Design the lid over the electronics of a robot joint. Sizes are from the joint axis, with z = 0 at the housing's end face.

- Housing: Ø116 outside. A recess of Ø114 goes down to a ledge at z = −2.5. The ledge is open inside Ø108, except for a lug 6 mm wide round each thread. Five M2 threads lie at 52.5 mm radius, 72° apart.
- Seal: a silicone O-ring, 110 mm bore and 1.5 mm cord, pressed on the ledge.
- A soft decorative ring, Ø96 inside, Ø116 outside and 3.5 mm high, lies on the lid and housing from z = 0 and hides the screws. It has five pegs of 3.2 mm with a 3.6 mm bead, at 51.4 mm radius, midway between the screws. The bead catches 2.5 mm below z = 0.
- The middle should finish level with that ring.
- It must lift off freely for service, and seal to IP54 each time it goes back.
- Knocks from people and parts; 0 to 45 °C.
- 3,000 a year.

At 3,000 a year a small mould pays, and moulding gives the raised middle, the seal's step and the countersinks in one shot. PBT with 30% glass keeps the rim stiff between its five screws, so the seal stays pressed.

The rim is sunk level with the housing's end and is 2.5 mm thick, so it stands on the ledge and the screws can't over-squeeze the seal. A step under its edge leaves 1.15 mm for the 1.5 mm cord, a squeeze of 23%. Because the cord is pressed on its face and not round the lid, it doesn't grip when the lid is lifted. The rim has 0.25 mm of play all round in the recess.

Countersinks bring the M2 heads flush under the soft ring. Between them, five 3 mm holes grip its pegs and let the beads catch behind. All ten holes lie inside the cord, so it doesn't seal them. The pegs, 0.2 mm thicker than their holes, plug five. The 2.4 mm holes round the screws would let splashes in past the heads, and the lid would miss IP54. So each screw goes in with a dab of soft sealant under its head, which shuts the countersink all round. Service wipes off the old sealant and puts on fresh every time the lid goes back. The crown, with a 2 mm wall, rises 3.5 mm to the ring's height and stays 0.2 mm inside it.

The model, in CadQuery:

```python
"""Large cap."""

import cadquery as cq

CLEARANCE = {2: 2.4, 2.5: 2.7, 3: 3.4, 4: 4.5, 6: 6.6, 8: 9}


class Large:
    """Sizes of the whole joint, of which the lid takes a few. Heights here run from the joint's other end; the lid's own z is 0 at the housing's end face."""
    radius, trim_width = 58, 10
    lugs, lug_angle, lug_r, peg_r = 5, 90, 52.5, 51.4


TRIM_HEIGHT = 3.5
CAP_WALL, CAP_RIM, CAP_PLAY, CAP_SEAT_INSET = 2, 2.5, 0.25, 1
CAP_GLAND_WIDTH = 1.9
CAP_GLAND_HEIGHT = 1.15
CAP_SCREW = 2
PEG_HOLE = 3

j = Large

seat, crown = j.radius - CAP_SEAT_INSET, j.radius - j.trim_width - 0.2
rim, step, shoulder, under = seat - CAP_PLAY, seat - CAP_GLAND_WIDTH, CAP_GLAND_HEIGHT - CAP_RIM, TRIM_HEIGHT - CAP_WALL

part = (
    cq.Workplane("XZ")
    .polyline([(0, TRIM_HEIGHT), (crown - 0.1, TRIM_HEIGHT), (crown, 0), (rim, 0), (rim, shoulder), (step, shoulder), (step, -CAP_RIM),
               (crown - 1.2, -CAP_RIM), (crown - 1.8, under), (0, under)])
    .close()
    .revolve(360, (0, 0, 0), (0, 1, 0))
)
part = part.edges(cq.selectors.RadiusNthSelector(0)).fillet(0.8)
part = part.faces("<Z").edges(cq.selectors.RadiusNthSelector(0)).fillet(1)
part = part.faces(">Z").edges("%CIRCLE").fillet(0.5)

part = (
    part.copyWorkplane(cq.Workplane("XY"))
    .polarArray(j.lug_r, j.lug_angle, 360, j.lugs)  # inside the O-ring: soft sealant under each head shuts these
    .cskHole(CLEARANCE[CAP_SCREW], 2 * 1.12 * CAP_SCREW, 90)
    .copyWorkplane(cq.Workplane("XY"))
    .polarArray(j.peg_r, j.lug_angle + 180 / j.lugs, 360, j.lugs)
    .hole(PEG_HOLE)
)

result = part
```
